We need 100,000 a year of the lower shell of a turbocharger wastegate actuator, which sits on a flat bracket and guides a rolling diaphragm on its 46.5 mm bore. From the mounting face, an 8 mm rod on the axis tilts 2.5° each way about a point 7 mm inside; two studs 33.5 mm apart, 6.35 mm over their serrations, press through the floor and a flat 43 mm plate lying on it; and a flat ledge at 34.2 mm carries the diaphragm's rim and the cap's rim, which is 57.7 mm across, 3 mm tall and flat on top from 26.2 to 27.3 mm radius. The shell must hold that cap down against 530 N of air load, pass 312 N of thrust to the bracket, let air out beside the rod, resist road salt and stay within 66 mm across.

One drawn shell can be bore, ledge and closure at once, so I use 1 mm DC01, zinc plated. The bore stays parallel, and its mouth turns out to the ledge over a 2 mm radius, so the diaphragm bends over no edge.

Outside the ledge a wall of 58 mm inside diameter centres the cap with 0.15 mm a side. It is drawn upright and rolled over at assembly, ending at 26.2 mm radius, where the cap's flat top begins. Spread round that edge, 530 N is 3.2 N/mm; at a lever of at most 3.3 mm it bends the lip to about 64 MPa. The finished crimp is 60 mm across.

The stud holes are 6.1 mm, so the serrations bite. The rod hole is 10.5 mm: at full tilt the rod reaches about 4.3 mm from the axis there, and the rest is vent. The holes are pierced after drawing, which would otherwise pull them out of place.

The model, in CadQuery:

```python
"""Body. Its lip stands upright, and centres the cap, until it is rolled over the cap's rim."""

import cadquery as cq

CAN_R = 24.25
CAN_CORNER = 3
SHELL_T = 1
ROD_HOLE_D = 10.5  # leaves the rod room to rock
CRIMP_R, CRIMP_Z, CRIMP_W, LIP_R = 30, 33.2, 5, 26.2
TIGHT_BEND = 0.5
MOUTH_BEND, OPEN_LIP = 1, 7  # the body's mouth, and its lip before crimping
STUD_X = 33.5 / 2
STUD_HOLE_D = 6.1

crimped = True

bend, top = TIGHT_BEND + SHELL_T, CRIMP_Z + CRIMP_W

# the outside, from the axis to the lip
profile = (
    cq.Workplane("XZ")
    .lineTo(CAN_R - CAN_CORNER, 0)
    .tangentArcPoint((CAN_CORNER, CAN_CORNER))
    .lineTo(CAN_R, CRIMP_Z - MOUTH_BEND)
    .tangentArcPoint((MOUTH_BEND, MOUTH_BEND))
    .lineTo(CRIMP_R - bend, CRIMP_Z)
    .tangentArcPoint((bend, bend))
)

if crimped:
    roll = bend + SHELL_T
    profile = (
        profile.lineTo(CRIMP_R, top - roll)
        .tangentArcPoint((-roll, roll))
        .lineTo(LIP_R, top)
        .lineTo(LIP_R, top - SHELL_T)
        .lineTo(CRIMP_R - roll, top - SHELL_T)
        .tangentArcPoint((bend, -bend))
    )
else:
    profile = profile.lineTo(CRIMP_R, CRIMP_Z + OPEN_LIP).lineTo(CRIMP_R - SHELL_T, CRIMP_Z + OPEN_LIP)

# the inside, from the lip back to the axis
body = (
    profile.lineTo(CRIMP_R - SHELL_T, CRIMP_Z + bend)
    .tangentArcPoint((-TIGHT_BEND, -TIGHT_BEND))
    .lineTo(CAN_R + MOUTH_BEND, CRIMP_Z + SHELL_T)
    .tangentArcPoint((-MOUTH_BEND - SHELL_T, -MOUTH_BEND - SHELL_T))
    .lineTo(CAN_R - SHELL_T, CAN_CORNER)
    .tangentArcPoint((SHELL_T - CAN_CORNER, SHELL_T - CAN_CORNER))
    .lineTo(0, SHELL_T)
    .close()
    .revolve(360, (0, 0), (0, 1))
)

holes = (
    cq.Workplane("XY")
    .circle(ROD_HOLE_D / 2)
    .pushPoints([(STUD_X, 0), (-STUD_X, 0)])
    .circle(STUD_HOLE_D / 2)
    .extrude(SHELL_T)
)

result = body.cut(holes)
```
